- Holds one motor on a 37.5 g quadcopter's arm, forms that corner's landing feet and guides the motor's leads.
- Datum: motor axis at floor level; x away from the frame, z up.
- Motor: steel can, 7.0 mm diameter, z = 9.5 to 25.5, with oiled bearings. Two 0.6 mm leads leave its foot.
- Arm: glass-epoxy, 3.0 ± 0.2 mm wide, 1.6 ± 0.16 mm thick, underside at z = 14, tip at x = -6. Inward of x = -17 it widens on 27.5 mm arcs.
- Lamp on the arm's top, starting at x = -23.3 and running inward; keep it visible.
- Lead plug under the arm: the leads enter it at x = -23.3, z = 12.2, and it pulls out toward the motor.
- Propeller turns above z = 26.
- Landing: 10 N upward at the floor.
- Rental staff replace it without solder.
- 12,000 a year.

It must keep its grip on two parts, in contact with oil. Polypropylene bears that without cracking, and 12,000 a year pays for a mould.

The cup holds 8.2 mm of the can on three ribs set to 6.85 mm in a 7.1 mm bore; the wall, about 1 mm thick, springs between them. A ledge stops the motor, and a notch below lets the leads out.

The sleeve's way is 3.3 × 2.1 mm, so the largest arm enters. Two round seats above the arm and one below, each set 0.12 mm into a nominal arm, bend the sleeve so it holds thin arms too. Four crush ribs centre it. Bridges alternate above and below, so the way leaves the mould without a side core; the two staggered lead hooks need slides. The inner end forks round the lamp.

Two legs, 38° either side of the arm's line, run up the cup as fins. The sleeve's strength at 10 N must be tested.

The part in CadQuery (millimetres):

```python
"""Motor mount."""

import math
import cadquery as cq

TOP, UNDER = 1, -1
MOTOR_RADIUS = 46
MAIN_Z, MAIN_THICK = 14, 1.6
MAIN_TOP = MAIN_Z + MAIN_THICK
ARM_TIP = 40
ARM_WIDTH = 3
FLARE_START, FLARE_RADIUS = 29, 27.5
MOTOR_Z = 9.5
CAN_D = 7
DRAFT = 0.7
CUP_D, CUP_FOOT, CUP_TOP, CUP_EDGE, CUP_BLEND, LEAD_IN = 9.3, 7, 17.7, 0.4, 0.7, 0.3
CUP_BORE, CUP_GRIP, CUP_RIBS, CUP_RIB_D, BORE_DRAFT = 7.1, 0.15, 3, 2, 0.5  # 80 N on each rib
LEDGE_THICK, LEDGE_HOLE, SKIRT_BORE, WIRE_NOTCH = 1.05, 5, 7, 2.2
FIN_ANGLE, FIN_INNER, FIN_OUTER, FIN_THICK, FIN_SHOULDER, FOOT_EDGE = 38, 3.7, 7.3, 1.35, 1.3, 0.35
LEG_TAPER, LEG_TOE = 0.3, 0.9
SLEEVE_FOOT, SLEEVE_TOP, SLEEVE_END, SLEEVE_WALL, SLEEVE_BLEND, COLLAR_SINK = 12.9, 16.8, -23.3, 1.1, 1.4, 0.05
ARM_PLAY, FLARE_RELIEF, SHUT_OFF = 0.15, 0.5, 3
WAY_FLOOR, WAY_ROOF = MAIN_Z - 0.2, MAIN_TOP + 0.3
SEATS, SEAT_RADIUS, SEAT_GRIP = ((-19.6, TOP), (-14.9, UNDER), (-6.7, TOP)), 2, 0.12  # 35 N on the lower seat
CRUSH_RIB, CRUSH_CREST, CRUSH_GRIP = 0.4, 0.1, 0.15  # four ribs centre the arm: height, radius of the crest, and how far each is crushed
KNEE = FLARE_START - MOTOR_RADIUS + FLARE_RELIEF
WINDOWS = ((SLEEVE_END - 1, -21.9), (-16.6, -13.7), (-11.1, -8.3))  # from above; the first forks round the lamp
FORK_X, FORK_RADIUS = -22.2, 1.8
RIB_D, RIB_PROUD, RIB_XS = 0.8, 0.15, (-19.2, -17.9, *WINDOWS[1], -12.4, *WINDOWS[2])
HOOKS = ((-15.15, 1, 2.6, 4), (-10.1, -1, 1.9, 10))  # place, side, length, taper in degrees
HOOK_DROP, HOOK_LIP, HOOK_REACH, HOOK_CORNER = 2.15, 0.8, 2.8, 0.4


def slope(height, degrees=DRAFT):
    return abs(height) * math.tan(math.radians(degrees))


def arm_half(x, grow):
    """Half the arm's width at x along the mount, wider by grow."""
    radius = FLARE_RADIUS - grow
    return ARM_WIDTH / 2 + grow + radius - math.sqrt(radius**2 - min(x - KNEE, 0) ** 2)


def arm_plan(z, grow, start, end):
    """The arm's outline at height z, wider by grow on each side, from start to end along the mount."""
    half, mouth = arm_half(end, grow), arm_half(start, grow)
    middle = (start + KNEE) / 2
    bend = arm_half(middle, grow)
    return (
        cq.Workplane("XY", origin=(0, 0, z))
        .moveTo(start, -mouth)
        .threePointArc((middle, -bend), (KNEE, -half))
        .lineTo(end, -half)
        .lineTo(end, half)
        .lineTo(KNEE, half)
        .threePointArc((middle, bend), (start, mouth))
        .close()
    )


def sleeve_plan(z):
    """The sleeve's outline at height z. It is blended into a collar that lies within the cup's wall."""
    lean = slope(z - SLEEVE_FOOT)
    grow, start, collar = SLEEVE_WALL - lean, SLEEVE_END + lean, CUP_D / 2 - lean - COLLAR_SINK
    half, mouth = arm_half(0, grow), arm_half(start, grow)
    middle = (start + KNEE) / 2
    bend = arm_half(middle, grow)
    # Centre of the blend, and the point where it meets the collar
    reach = collar + SLEEVE_BLEND
    blend_y = half + SLEEVE_BLEND
    blend_x = -math.sqrt(reach**2 - blend_y**2)
    meet_x, meet_y = blend_x * collar / reach, blend_y * collar / reach
    return (
        cq.Workplane("XY", origin=(0, 0, z))
        .moveTo(start, -mouth)
        .threePointArc((middle, -bend), (KNEE, -half))
        .lineTo(blend_x, -half)
        .tangentArcPoint((meet_x, -meet_y), relative=False)
        .threePointArc((collar, 0), (meet_x, meet_y))
        .tangentArcPoint((blend_x, half), relative=False)
        .lineTo(KNEE, half)
        .threePointArc((middle, bend), (start, mouth))
        .close()
    )


def ruled_loft(plans):
    return cq.Workplane(obj=cq.Solid.makeLoft([plan.val() for plan in plans], True))


def arm_way(foot, top, draft=0):
    """The room between the sleeve's side walls, which ends at the stop for the arm's tip."""
    plans = [
        arm_plan(z, more + ARM_PLAY, SLEEVE_END - 1, ARM_TIP - MOTOR_RADIUS + more)
        for z, more in ((foot, 0), (top, slope(top - foot, draft)))
    ]
    return ruled_loft(plans) if draft else plans[0].extrude(top - foot)


def window_wedges(windows, foot, top):
    """Wedges across the sleeve that narrow downward: a window above the arm, a bridge below it."""
    low, high = slope(MAIN_TOP - foot, SHUT_OFF), slope(top - MAIN_TOP, SHUT_OFF)
    wedges = cq.Workplane("XZ")
    for start, end in windows:
        wedges = wedges.polyline([(start + low, foot), (end - low, foot), (end + high, top), (start - high, top)]).close()
    return wedges.extrude(CUP_D, both=True)


def lead_ins(xs, z):
    """Chamfers across the sleeve, for the edges of the bridges that the arm's tip meets."""
    return cq.Workplane("XZ").pushPoints([(x, z) for x in xs]).polygon(4, 2 * LEAD_IN).extrude(CUP_D, both=True)


def cup_ribs():
    """Round ribs from the ledge to the cup's mouth, where they are led in."""
    crest, depth = (CAN_D - CUP_GRIP) / 2, CUP_TOP - LEAD_IN - MOTOR_Z
    lead = cq.Solid.makeCone(
        crest - CUP_GRIP, crest + LEAD_IN, 2 * LEAD_IN, cq.Vector(0, 0, MOTOR_Z + depth - 2 * LEAD_IN)
    )
    return (
        cq.Workplane("XY", origin=(0, 0, MOTOR_Z))
        .polarArray(crest + CUP_RIB_D / 2, 0, 360, CUP_RIBS)
        .circle(CUP_RIB_D / 2)
        .extrude(depth)
        .intersect(cq.Workplane("XY", origin=(0, 0, MOTOR_Z)).circle(crest + 2 * LEAD_IN).extrude(depth))
        .cut(lead)
    )


def arm_seat(x, side):
    """A round seat across the way, on its roof or its floor. Its flank leads the arm in."""
    face, root = (MAIN_TOP, WAY_ROOF) if side == TOP else (MAIN_Z, WAY_FLOOR)
    half = math.sqrt(SEAT_RADIUS**2 - (SEAT_RADIUS - SEAT_GRIP - abs(root - face)) ** 2)
    return (
        cq.Workplane("XZ")
        .moveTo(x - half, root)
        .threePointArc((x, face - side * SEAT_GRIP), (x + half, root))
        .close()
        .extrude(arm_half(x, ARM_PLAY + SLEEVE_WALL / 2), both=True)
    )


def crush_rib(x, side):
    """A three-sided rib with a rounded crest, on one side wall of the way."""
    base, flank = (CRUSH_RIB + CRUSH_CREST) / math.sqrt(3), CRUSH_CREST * math.sqrt(3) / 2
    return (
        cq.Workplane("XY", origin=(x, side * (ARM_WIDTH / 2 - CRUSH_GRIP), WAY_FLOOR))
        .moveTo(-base, side * CRUSH_RIB)
        .lineTo(-flank, side * CRUSH_CREST / 2)
        .threePointArc((0, 0), (flank, side * CRUSH_CREST / 2))
        .lineTo(base, side * CRUSH_RIB)
        .close()
        .extrude(WAY_ROOF - WAY_FLOOR)
    )


def fin_rounding(x, z, radius, side):
    """What is cut from an outer corner of the fin to round it about (x, z)."""
    diagonal = radius * math.sqrt(0.5)
    return (
        cq.Workplane("XZ", origin=(x, 0, z))
        .moveTo(0, side * radius)
        .threePointArc((diagonal, side * diagonal), (radius, 0))
        .lineTo(2 * radius, 0)
        .lineTo(2 * radius, side * 2 * radius)
        .lineTo(0, side * 2 * radius)
        .close()
        .extrude(FIN_THICK, both=True)
    )


def fin():
    """A bumper fin along +x that runs on below the cup as a leg."""
    plans = []
    for z, outer in ((0, FIN_OUTER - LEG_TAPER), (SLEEVE_FOOT, FIN_OUTER), (CUP_TOP, FIN_OUTER)):
        less = 2 * slope(z - SLEEVE_FOOT)
        plans.append(
            cq.Workplane("XY", origin=((FIN_INNER + outer) / 2, 0, z)).slot2D(outer - FIN_INNER - less, FIN_THICK - less)
        )
    return (
        ruled_loft(plans)
        .faces("<Z")
        .edges()
        .fillet(FOOT_EDGE)
        .cut(fin_rounding(FIN_OUTER - FIN_SHOULDER, CUP_TOP - FIN_SHOULDER, FIN_SHOULDER, TOP))
        .cut(fin_rounding(FIN_OUTER - LEG_TAPER - LEG_TOE, LEG_TOE, LEG_TOE, UNDER))
    )


def hook(side, length, taper):
    """An L-shaped hook for the motor leads that hangs from one wall of the sleeve."""
    outer = ARM_WIDTH / 2 + SLEEVE_WALL
    inner, tip, foot = ARM_WIDTH / 2, outer - HOOK_REACH, SLEEVE_FOOT - HOOK_DROP
    half = length / 2 - slope(HOOK_DROP, taper)
    plans = [
        cq.Workplane("XY", origin=(0, side * (edge + tip) / 2, z)).rect(2 * long, edge - tip)
        for z, long, edge in ((foot, half, outer - slope(HOOK_DROP)), (SLEEVE_FOOT, length / 2, outer))
    ]
    gap = cq.Workplane("XY", origin=(0, side * (inner - HOOK_REACH / 2), foot + HOOK_LIP)).box(
        2 * length, HOOK_REACH, HOOK_DROP, centered=(True, True, False)
    )
    return ruled_loft(plans).faces("<Z").edges().fillet(HOOK_CORNER).cut(gap)


cup, bore, skirt = CUP_D / 2, CUP_BORE / 2, SKIRT_BORE / 2
root, ledge, mouth = CUP_FOOT - CUP_BLEND, MOTOR_Z - LEDGE_THICK, bore + slope(CUP_TOP - MOTOR_Z, BORE_DRAFT)
lean = slope(SLEEVE_TOP - SLEEVE_FOOT)
room = arm_way(WAY_FLOOR, WAY_ROOF)
windows = arm_way(WAY_ROOF, CUP_TOP, draft=DRAFT).intersect(
    window_wedges(WINDOWS, WAY_FLOOR, CUP_TOP).union(lead_ins([end for _, end in WINDOWS[1:]], WAY_ROOF))
)
openings = arm_way(SLEEVE_FOOT, WAY_ROOF).cut(
    window_wedges(WINDOWS[1:], SLEEVE_FOOT, CUP_TOP).cut(lead_ins([WINDOWS[1][0]], WAY_FLOOR))
)

# Cup, with the fins and the sleeve blended into it
mount = (
    cq.Workplane("XZ")
    .polyline(
        [
            (0, CUP_FOOT),
            (cup - slope(SLEEVE_FOOT - CUP_FOOT), CUP_FOOT),
            (cup, SLEEVE_FOOT),
            (cup - slope(CUP_TOP - SLEEVE_FOOT), CUP_TOP),
            (0, CUP_TOP),
        ]
    )
    .close()
    .revolve(360, (0, 0, 0), (0, 1, 0))
    .faces("<Z")
    .edges()
    .fillet(CUP_EDGE)
)
leg = fin()
for angle in (FIN_ANGLE, -FIN_ANGLE):
    # The seam between fin and cup lies within 1 mm of this point in plan
    seam_x = (cup - CUP_EDGE) * math.cos(math.radians(angle))
    seam_y = (cup - CUP_EDGE) * math.sin(math.radians(angle))
    mount = (
        mount.union(leg.rotate((0, 0, 0), (0, 0, 1), angle))
        .edges()
        .filter(
            lambda e: root < e.Center().z < SLEEVE_TOP
            and math.hypot(e.Center().x - seam_x, e.Center().y - seam_y) < 1
        )
        .fillet(CUP_BLEND)
    )
mount = mount.union(ruled_loft([sleeve_plan(z) for z in (SLEEVE_FOOT, SLEEVE_TOP)]))

# Ribs on both walls
for x in RIB_XS:
    for s in (1, -1):
        place = cq.Vector(x, s * (arm_half(x, SLEEVE_WALL) + RIB_PROUD - RIB_D / 2), SLEEVE_FOOT)
        mount = mount.union(cq.Solid.makeCone(RIB_D / 2, RIB_D / 2 - lean, SLEEVE_TOP - SLEEVE_FOOT, place))
for x, *shape in HOOKS:
    mount = mount.union(hook(*shape).translate((x, 0, 0)))

# Seat for the 7 mm motor, its ledge, and the way out for its leads
motor_seat = (
    cq.Workplane("XZ")
    .polyline(
        [
            (0, root),
            (skirt, root),
            (skirt - slope(ledge - root), ledge),
            (LEDGE_HOLE / 2, ledge),
            (LEDGE_HOLE / 2, MOTOR_Z),
            (bore, MOTOR_Z),
            (mouth, CUP_TOP - LEAD_IN),
            (mouth + LEAD_IN, CUP_TOP),
            (0, CUP_TOP),
        ]
    )
    .close()
    .revolve(360, (0, 0, 0), (0, 1, 0))
)
notch = cq.Workplane("XY", origin=(-CUP_D / 2, 0, CUP_FOOT)).box(
    CUP_D, WIRE_NOTCH, ledge - CUP_FOOT, centered=(True, True, False)
)
mount = mount.cut(motor_seat).union(cup_ribs()).cut(notch)

# Way for the arm: bridges alternate above and below it
mount = mount.cut(room).cut(windows).cut(openings)
for seat in SEATS:
    mount = mount.union(arm_seat(*seat))
mount = mount.cut(
    cq.Workplane("XY", origin=(FORK_X, 0, MAIN_TOP - SEAT_GRIP)).circle(FORK_RADIUS).extrude(SLEEVE_TOP - MAIN_Z)
)
for window in WINDOWS[1:]:
    for side in (1, -1):
        mount = mount.union(crush_rib(sum(window) / 2, side))

result = mount
```
